We need the cross-frame that carries an underwater drone's hull and batteries and lets it stand on a boat's deck. Two per vehicle, 80 a year, the same piece front and rear. Measure x from the centre line, h from the floor.

- Hull: 140 mm tube, centre h 110, resting in the lower half; a clamp above pulls down with M4 screws at x ±77.5, h 110. A 5 mm dowel under the tube stands 1.5 proud.
- Batteries: plastic liners, 68.9 outside, at ±93, h 55.
- Battery latches: M8 inserts at ±63.7, h 23.6.
- Belly guard: 110 wide, top at h 14, M5 from below at ±28.
- Sonar bars on the face: M4 at ±123, h 22, and M3 at ±116.7, h 25.
- Cables with plugs on: 10 mm holes at ±46, h 29.
- Anode: M5 at 14, h 26.

A hard landing may put all 270 N on one frame. Seawater.

Everything mates in one plane or on its edges, so this is a plate: 6061-T6, laser-cut, with the hull and liner seats milled in one set-up and then hard anodised. The threads, and a 22 mm seat for the anode's disc on both faces, are masked: the oxide insulates, and the zinc protects only what it touches metal to metal.

The edge threads set the thickness. In 12 mm plate an M5 from below keeps 3.5 mm of metal on either side. The arms end at x ±85, which puts the M4 clamp screws midway between the hull seat and the outer edge.

Round each liner runs a ring of 40 mm radius, 5.5 mm wide. Between the hull and liner seats only 3.4 mm remains, because the given centres are 108 mm apart; that and the 2.0 mm between each liner seat and its M3 sonar hole are the places to watch. The liner seats have a 0.5 mm lead-in on one face.

The feet are 14 mm in radius at ±121, so the vehicle stands wide and the sonar bars stay off the floor. Each cable hole opens downward through a 6 mm slot, so leads are laid in with their plugs on. Most inside corners are rounded to 6 mm.

The part in FreeCAD (millimetres):

```python
"""Frame. Stands in the xy plane, x to starboard, y up from the floor and z aft.

UP, FORE and AFT are named for the vehicle's own axes; here they point aft, down and up.
"""

import math
import FreeCAD as App
import Part
from FreeCAD import Vector

SIDES = (1, -1)  # starboard, port
UP = Vector(0, 0, 1)
FORE = Vector(0, -1, 0)
AFT = Vector(0, 1, 0)
PITCH = {2: 0.4, 3: 0.5, 4: 0.7, 5: 0.8, 6: 1.0, 8: 1.25}
CLEAR = {2: 2.4, 3: 3.4, 4: 4.5, 5: 5.5}
HULL_Z = 110
HULL_D = 140
DOWEL_D = 5
DOWEL_L = 10
DOWEL_OUT = 1.5
FRAME_ANODE = (14, 26)
FRAME_T = 12
FRAME_RING_R, FRAME_KEEL, FRAME_SOLE = 40, 14, 8
FOOT_X, FOOT_R = 121, 14
LINER_SEAT = 69
ARM_X = 85
CLAMP_X = 77.5
TUBE_PLAY = 0.3
CLAMP_D = 4
SEAT_CHAMFER = 0.5
FRAME_WAY_X, FRAME_WAY_Z, FRAME_WAY_D, FRAME_SLOT = 46, 29, 10, 6  # cables are laid in from the keel
BELLY_W = 110
BELLY_SCREW_X = 28
SCAN_X = 123
SCAN_Z = 22
SCAN_DIP, SCAN_KEY_R = 25, 7  # a second screw at each end sets how far the beam looks down
BATTERY_X = 93
BATTERY_Z = 55
STOP_SCREW_R = 43
STOP_ANGLE = 227
LATCH_NUT_D = 8
CORNER_R = 6  # inside corners of the outline


def polar(radius, angle, z=0):
    return Vector(radius * math.cos(math.radians(angle)), radius * math.sin(math.radians(angle)), z)


def hole(point, way, d, depth):
    """A hole from point, against way."""
    return Part.makeCylinder(d / 2, depth, point, way * -1)


def tapped(point, way, d, depth):
    """A blind thread, and its core hole three pitches deeper."""
    return [hole(point, way, d, depth), hole(point, way, d - PITCH[d], depth + 3 * PITCH[d])]


def through(point, d):
    """A hole through the frame's thickness."""
    return hole(point + UP * (FRAME_T / 2), UP, d, FRAME_T)


def reach(radius, offset):
    """How far a corner's centre lies from that of a circle it touches, square to offset."""
    return math.sqrt((radius + CORNER_R) ** 2 - offset ** 2)


def touch(centre, radius, corner):
    """Where a corner's arc touches a circle."""
    return centre + (corner - centre) * (radius / (radius + CORNER_R))


def arc(start, end, centre):
    """The shorter arc from start to end."""
    middle = (start + end) * 0.5 - centre
    middle.normalize()
    return Part.Arc(start, centre + middle * start.distanceToPoint(centre), end).toShape()


SCAN_WAYS = [polar(1, 90 - side * (90 + SCAN_DIP)) for side in SIDES]  # in a frame's plane, as the three below
SCAN_KEYS = [Vector(side * SCAN_X, SCAN_Z, 0) - way * SCAN_KEY_R for side, way in zip(SIDES, SCAN_WAYS)]
STOP_WAYS = [polar(1, 90 + side * (STOP_ANGLE - 90)) for side in SIDES]
STOP_SCREWS = [Vector(side * BATTERY_X, BATTERY_Z, 0) + way * STOP_SCREW_R for side, way in zip(SIDES, STOP_WAYS)]

# starboard half of the outline
ring = Vector(BATTERY_X, BATTERY_Z, 0)
foot = Vector(FOOT_X, FOOT_R, 0)
edge_x = FOOT_X + 11
belly = Vector(BELLY_W / 2 + 6, FRAME_KEEL, 0)
slope = math.atan2(FRAME_KEEL - FRAME_SOLE, 9)
setback = CORNER_R * math.tan(slope / 2)

# centres of the inside corners
keel_c = Vector(belly.x - setback, FRAME_KEEL - CORNER_R, 0)
sole_c = Vector(FOOT_X - reach(FOOT_R, FOOT_R - FRAME_SOLE + CORNER_R), FRAME_SOLE - CORNER_R, 0)
foot_c = Vector(edge_x + CORNER_R, FOOT_R + reach(FOOT_R, edge_x + CORNER_R - FOOT_X), 0)
ring_c = Vector(edge_x + CORNER_R, BATTERY_Z - reach(FRAME_RING_R, edge_x + CORNER_R - BATTERY_X), 0)
arm_c = Vector(ARM_X + CORNER_R, BATTERY_Z + reach(FRAME_RING_R, ARM_X + CORNER_R - BATTERY_X), 0)

# each point with the centre of the arc that leads to it, or None for a line
path = [
    (Vector(belly.x - setback, FRAME_KEEL, 0), None),
    (belly + polar(setback, -math.degrees(slope)), keel_c),
    (Vector(BELLY_W / 2 + 15, FRAME_SOLE, 0), None),
    (Vector(sole_c.x, FRAME_SOLE, 0), None),
    (touch(foot, FOOT_R, sole_c), sole_c),
    (touch(foot, FOOT_R, foot_c), foot),
    (Vector(edge_x, foot_c.y, 0), foot_c),
    (Vector(edge_x, ring_c.y, 0), None),
    (touch(ring, FRAME_RING_R, ring_c), ring_c),
    (touch(ring, FRAME_RING_R, arm_c), ring),
    (Vector(ARM_X, arm_c.y, 0), arm_c),
    (Vector(ARM_X, HULL_Z, 0), None),
    (Vector(0, HULL_Z, 0), None),
    (Vector(0, FRAME_KEEL, 0), None),
]
edges = []
start = path[-1][0]
for end, centre in path:
    edges.append(arc(start, end, centre) if centre else Part.makeLine(start, end))
    start = end

half = Part.Face(Part.Wire(edges)).extrude(UP * FRAME_T)
frame = half.fuse(half.mirror(Vector(0, 0, 0), Vector(1, 0, 0))).removeSplitter()
frame.translate(UP * (-FRAME_T / 2))

cuts = [through(Vector(0, HULL_Z, 0), HULL_D + TUBE_PLAY)]
for side in SIDES:
    cuts.append(through(Vector(side * BATTERY_X, BATTERY_Z, 0), LINER_SEAT))
    cuts.append(through(Vector(side * FRAME_WAY_X, FRAME_WAY_Z, 0), FRAME_WAY_D))
    cuts.append(Part.makeBox(FRAME_SLOT, FRAME_WAY_Z, FRAME_T, Vector(side * FRAME_WAY_X - FRAME_SLOT / 2, 0, -FRAME_T / 2)))
    cuts.append(through(Vector(side * SCAN_X, SCAN_Z, 0), CLEAR[4]))
cuts += [through(point, CLEAR[3]) for point in SCAN_KEYS]
cuts += [through(point, LATCH_NUT_D) for point in STOP_SCREWS]
cuts.append(through(Vector(*FRAME_ANODE, 0), 5))
for side in SIDES:  # leads the liners in
    cuts.append(Part.makeCone(LINER_SEAT / 2, LINER_SEAT / 2 + SEAT_CHAMFER, SEAT_CHAMFER, Vector(side * BATTERY_X, BATTERY_Z, FRAME_T / 2 - SEAT_CHAMFER)))
cuts.append(hole(Vector(0, HULL_Z - (HULL_D + TUBE_PLAY) / 2 + 1, 0), AFT, DOWEL_D, DOWEL_L - DOWEL_OUT + 1))
for side in SIDES:
    cuts += tapped(Vector(side * CLAMP_X, HULL_Z, 0), AFT, CLAMP_D, 12)
    cuts += tapped(Vector(side * BELLY_SCREW_X, FRAME_KEEL, 0), FORE, 5, 12)

for tool in cuts:
    frame = frame.cut(tool)

result = frame
Part.show(result)
```
